- Takes drive from a vertical shaft to the level wheel axle of a small floor robot, and turns 1.5 times as fast as the shaft.
- Datum: the point where the two axes cross at 90°; distances run along the axle.
- Mate: an acetal bevel wheel of 18 teeth, module 0.7, pressure angle 20°, profile shift −0.15, with teeth from radius 4.3 to 6.6.
- Axle: a knurled Ø3 seat that starts at a Ø3.5 shoulder 4.3 out. A bearing begins at 8.
- The floor of the gear room is 5 from the axle's centre.
- Torque 16 mN m when the wheels slip, and 93 mN m in a stall, until a fuse trips. Speed 167 rpm, greased.
- Yearly need: 200,000.

The ratio fixes 12 teeth against 18. On a bevel gear this size they act like 14.4 teeth of a spur gear. Below about 17 the roots are undercut, so the teeth are shifted by (17 − 14.4) / 17 = 0.15, which matches the wheel's −0.15.

The gear is PA6, because nylon wears well against the acetal wheel. It is injection moulded: the teeth draw straight out toward the small end, and the mould parts at the back.

The outside is held to radius 4.7, which leaves 0.3 mm to the floor of the room. A short hub behind the teeth lengthens the grip to 3.5 mm and ends 0.2 mm before the bearing. The bore is 0.04 mm under the shaft, and the knurl bites into it. The shoulder sets the depth of mesh.

In a stall the teeth carry 93 / 3.6 = 26 N, roughly 50 MPa at the root. Damp nylon is near its limit there, so a stall test is needed.

The model, in CadQuery:

```python
"""Bevel pinion."""

from math import acos, atan, cos, degrees, hypot, pi, radians, sin, tan
import cadquery as cq

AXLE_D = 3
AXLE_SEAT_X = 8
BEVEL_M, BEVEL_WHEEL, BEVEL_PINION, BEVEL_SHIFT = 0.7, 18, 12, 0.15
BEVEL_PINION_R = 4.7
BEVEL_PINION_BACK = 6.9
BEVEL_PINION_SEAT = (4.3, AXLE_SEAT_X - 0.2)
PRESSURE = radians(20)
BACKLASH = 0.1
PRESS = 0.04


def polar(r, angle):
    return r * cos(radians(angle)), r * sin(radians(angle))


def half_tooth(module, teeth, shift, r):
    """Half the angle that an involute tooth fills at radius r."""
    lean = acos(min(module * teeth / 2 * cos(PRESSURE) / r, 1))
    thick = module * (pi / 2 + 2 * shift * tan(PRESSURE)) - BACKLASH / 2
    return thick / (module * teeth) + tan(PRESSURE) - PRESSURE - tan(lean) + lean


def flank(module, teeth, shift, addendum=1, dedendum=1.25):
    """(radius, half angle) from root to tip: the root, then five points of the involute."""
    pitch = module * teeth / 2
    root, tip = pitch + module * (shift - dedendum), pitch + module * (shift + addendum)
    start = max(pitch * cos(PRESSURE), root + 0.15 * module)
    return [(r, half_tooth(module, teeth, shift, max(r, start))) for r in [root] + [start + (tip - start) * (k / 4) ** 1.5 for k in range(5)]]


def bevel_gap(teeth, mate, shift, z0, z1):
    """One tooth gap of a straight bevel gear with its apex at the origin, from z0 to z1."""
    cone, reach = atan(teeth / mate), BEVEL_M * hypot(teeth, mate) / 2
    virtual, sections = teeth / cos(cone), []
    for z in (z0, z1):
        left, right = [[polar(r * cos(cone) * z / (reach * cos(cone) - (r - BEVEL_M * virtual / 2) * sin(cone)), s * degrees(pi / teeth - a / cos(cone)))
                        for r, a in flank(BEVEL_M, virtual, shift, 1.05, 1.2)] for s in (1, -1)]
        section = (
            cq.Workplane("XY", origin=(0, 0, z))
            .moveTo(*left[1])
            .lineTo(*left[0])
            .lineTo(*right[0])
            .lineTo(*right[1])
            .spline(right[2:], includeCurrent=True)
            .lineTo(*left[-1])
            .spline(left[-2:0:-1], includeCurrent=True)
            .close()
        )
        sections.append(section.val())
    return cq.Workplane(obj=cq.Solid.makeLoft(sections, True))


def bevel_tip(teeth, mate, shift):
    """The slope, radius over z, of a bevel gear's face cone."""
    return tan(atan(teeth / mate) + atan(2 * (0.9 + shift) / hypot(teeth, mate)))


slope, (toe, end) = bevel_tip(BEVEL_PINION, BEVEL_WHEEL, BEVEL_SHIFT), BEVEL_PINION_SEAT
bore_r, lead = (AXLE_D - PRESS) / 2, 0.1

# The blank with its bore, as a profile of (radius, z)
gear = (
    cq.Workplane("XZ")
    .polyline([
        (bore_r + lead, toe),
        (toe * slope, toe),
        (BEVEL_PINION_R, BEVEL_PINION_R / slope),
        (BEVEL_PINION_R, BEVEL_PINION_BACK),
        (2.7, BEVEL_PINION_BACK),
        (2.6, end),
        (bore_r, end),
        (bore_r, toe + lead),
    ])
    .close()
    .revolve(360, (0, 0, 0), (0, 1, 0))
)

gap = bevel_gap(BEVEL_PINION, BEVEL_WHEEL, BEVEL_SHIFT, toe - 0.2, BEVEL_PINION_BACK + 0.2)
for i in range(BEVEL_PINION):
    gear = gear.cut(gap.rotate((0, 0, 0), (0, 0, 1), (i + 0.5) * 360 / BEVEL_PINION))

result = gear
```
